The electrics of a radio-controlled mower sit in an open steel tub, 843 mm long and 528 mm wide, that needs a lift-off cover. Over its front 152 mm the tub narrows to 429 mm. Heights count from the tub's rim.

- The contents reach 210 mm up. Among them is the radio's aerial.
- The cover stands on the collars of four pins, 7 mm up, and squeezes a gasket. The pins are 10 mm across, 500 mm apart lengthwise and 504 mm across; the front two stand 268 mm behind the tub's front. Their collars are 19 mm across flats.
- A hand latch at the middle of each end pulls with 200 N. Its keeper has two M5 screws, 38 mm apart, 40 mm up.
- Warm air leaves at the top, under a separate rain cap held by four M6 screws, 410 × 230 mm apart.
- It stands in sun and rain, and can get 30 K warmer than the tub.
- One person lifts it.
- 100 a year, with cheap tooling.

The aerial rules out metal, and 100 a year rule out an injection tool. I choose HDPE, rotationally moulded as a closed shell with 5 mm walls; the mouth is then routed out of its floor. That leaves an inturned foot, 52 mm wide, which lies on the gasket and stiffens the edge without a separate frame.

The skirt leans in by 6 degrees below a crease. A sheet formed over one tool would lock there, but a mould that parts at the crease lets go. Faceted sides with 32 mm rounding keep the large walls from drumming.

Inside there are 20 mm over the highest cable. Nine slots of 220 × 12 mm let the air out. They stand on a kerb 9 mm high, so rain runs round them under the cap.

HDPE grows about 0.15 mm per metre and kelvin. Over the 710 mm between opposite pins, 30 K makes 3.2 mm, or 1.6 mm at each. Holes of 14 mm would give 2 mm.

That would be enough only while the tub is as cool as when the holes were drilled. Drilled at 20 °C, with the tub at 40 °C and the hood at 70 °C, the hood grows 5.3 mm and the steel 0.2 mm, which takes 2.6 mm at each pin. Holes of 14 mm would fall 0.6 mm short there, so they are 16 mm, which gives 3 mm. The collars still carry the foot.

CAD program (CadQuery, mm):

```python
"""Hood. Heights count from the ground: the tub's rim is at z = 463 and the hood's foot at z = 470. The front is at -x."""

from math import cos, radians, sin, tan
import cadquery as cq

SIDES = (-1, 1)  # left, right
CLEAR = {3: 3.4, 4: 4.5, 5: 5.5, 6: 6.6, 8: 9, 10: 11, 12: 13.5, 16: 17}
HOOD_Z, HOOD_TOP, HOOD_WALL, HOOD_ROUND, HOOD_LEAN = 470, 698, 5, 32, 6
HOOD_FRONT, HOOD_REAR, HOOD_Y, HOOD_HIP, HOOD_SPLAY = -32, 859, 288, 140, 18
HOOD_FACETS = (  # a point, and the bearing and rise of the face's normal in degrees
    ((HOOD_FRONT, 0, HOOD_Z), 180, -HOOD_LEAN), ((HOOD_REAR, 0, HOOD_Z), 0, -HOOD_LEAN),
    ((HOOD_HIP, HOOD_Y, HOOD_Z), 90, -HOOD_LEAN), ((HOOD_HIP, HOOD_Y, HOOD_Z), 90 + HOOD_SPLAY, -HOOD_LEAN),
    ((-42, 0, 562), 180, 28), ((11, 0, 662), 180, 60), ((HOOD_HIP, 302, 602), 90, 40), ((HOOD_HIP, 302, 602), 116, 35),
    ((873, 0, 602), 0, 10), ((0, 0, HOOD_TOP), 0, 90))
MOUTH_INSET = 52
HOOD_PINS = [(x, s * (HOOD_Y - 36)) for x in (260, 760) for s in SIDES]
HOOD_PIN_HOLE = 16  # on 10 mm pins: the play lets the hood grow in the sun
VENT_X = 392
VENT_SCREWS = [(VENT_X + a * 205, s * 115) for a in SIDES for s in SIDES]
VENT_SLOTS, VENT_SLOT = [VENT_X + 40 * k for k in range(-4, 5)], (220, 12)
CURB_L, CURB_W, CURB_H, CURB_SLOPE = 388, 272, 9, 40  # the slots stand on it, above the rain that runs over the hood
KEEPER_Z = 503
LATCH_SCREW_Y = 19


def polar(r, angle, about=(0, 0)):
    return about[0] + r * cos(radians(angle)), about[1] + r * sin(radians(angle))


def plan(inset):
    """The right half of the hood's plan at its foot, drawn in by inset, from the front to the rear."""
    hip = (HOOD_HIP + inset * tan(radians(HOOD_SPLAY / 2)), HOOD_Y - inset)
    front = HOOD_FRONT + inset
    return [(front, hip[1] - (hip[0] - front) * tan(radians(HOOD_SPLAY))), hip, (HOOD_REAR - inset, hip[1])]


def plan_face(inset, radius):
    points = [(x, -y) for x, y in plan(inset)] + plan(inset)[::-1]
    return cq.Sketch().polygon(points + points[:1]).vertices().fillet(radius)


def level(z, x=0):
    return cq.Workplane("XY", origin=(x, 0, z))


def holes(workplane, places, d, depth):
    return workplane.pushPoints(places).circle(d / 2).extrude(depth)


def hood_core():
    """The hood's facets, each drawn in by the radius that rounds them."""
    core = level(HOOD_Z + 85, (HOOD_FRONT + HOOD_REAR) / 2).box(1000, 700, 400)
    for (x, y, z), bearing, rise in HOOD_FACETS:
        for s in SIDES if y else (1,):
            normal = cq.Vector(*polar(cos(radians(rise)), s * bearing), sin(radians(rise)))
            plane = cq.Plane(cq.Vector(x, s * y, z) - normal * HOOD_ROUND, normal=normal)
            core = core.cut(cq.Workplane(plane).rect(3000, 3000).extrude(1500))
    return core.solids()


def hood_body(wall=0):
    core = hood_core()
    body = core.union(core.shell(HOOD_ROUND - wall, kind="arc"))
    body = body.cut(level(HOOD_Z + wall).rect(3000, 3000).extrude(-500))
    body = body.faces("<Z").edges().fillet(10 - wall)

    shrink = wall * tan(radians(CURB_SLOPE / 2))
    outline = cq.Sketch().rect(CURB_L - 2 * shrink, CURB_W - 2 * shrink).vertices().fillet(40 - shrink)
    curb = level(HOOD_TOP - wall, VENT_X).placeSketch(outline).extrude(CURB_H, taper=90 - CURB_SLOPE)
    body = body.union(curb)
    roof = body.faces("|Z").faces(">Z[-2]").val()
    body = body.newObject(roof.innerWires()).edges().fillet(6 + wall)
    return body.faces(">Z").edges().fillet(10 - wall)


def keeper_plane(end):
    """On the hood's skirt at the front (-1) or rear (1): z points out of it, y up along it."""
    lean = radians(HOOD_LEAN)
    x = (HOOD_FRONT if end < 0 else HOOD_REAR) + end * (KEEPER_Z - HOOD_Z) * tan(lean)
    return cq.Plane((x, 0, KEEPER_Z), (0, end, 0), (end * cos(lean), 0, -sin(lean)))


def make_hood():
    hood = (
        hood_body()
        .cut(hood_body(HOOD_WALL))
        .cut(level(HOOD_Z).placeSketch(plan_face(MOUTH_INSET, 15)).extrude(HOOD_WALL))
        .cut(holes(level(HOOD_Z), HOOD_PINS, HOOD_PIN_HOLE, HOOD_WALL + 1))
        .cut(
            level(HOOD_TOP + CURB_H)
            .pushPoints([(x, 0) for x in VENT_SLOTS])
            .slot2D(*VENT_SLOT, 90)
            .extrude(-HOOD_WALL)
        )
        .cut(holes(level(HOOD_TOP), VENT_SCREWS, CLEAR[6], -(HOOD_WALL + 1)))
    )
    for end in SIDES:
        screws = [(s * LATCH_SCREW_Y, 0) for s in SIDES]
        hood = hood.cut(holes(cq.Workplane(keeper_plane(end)), screws, CLEAR[5], -(HOOD_WALL + 1)))
    return hood


result = make_hood()
```
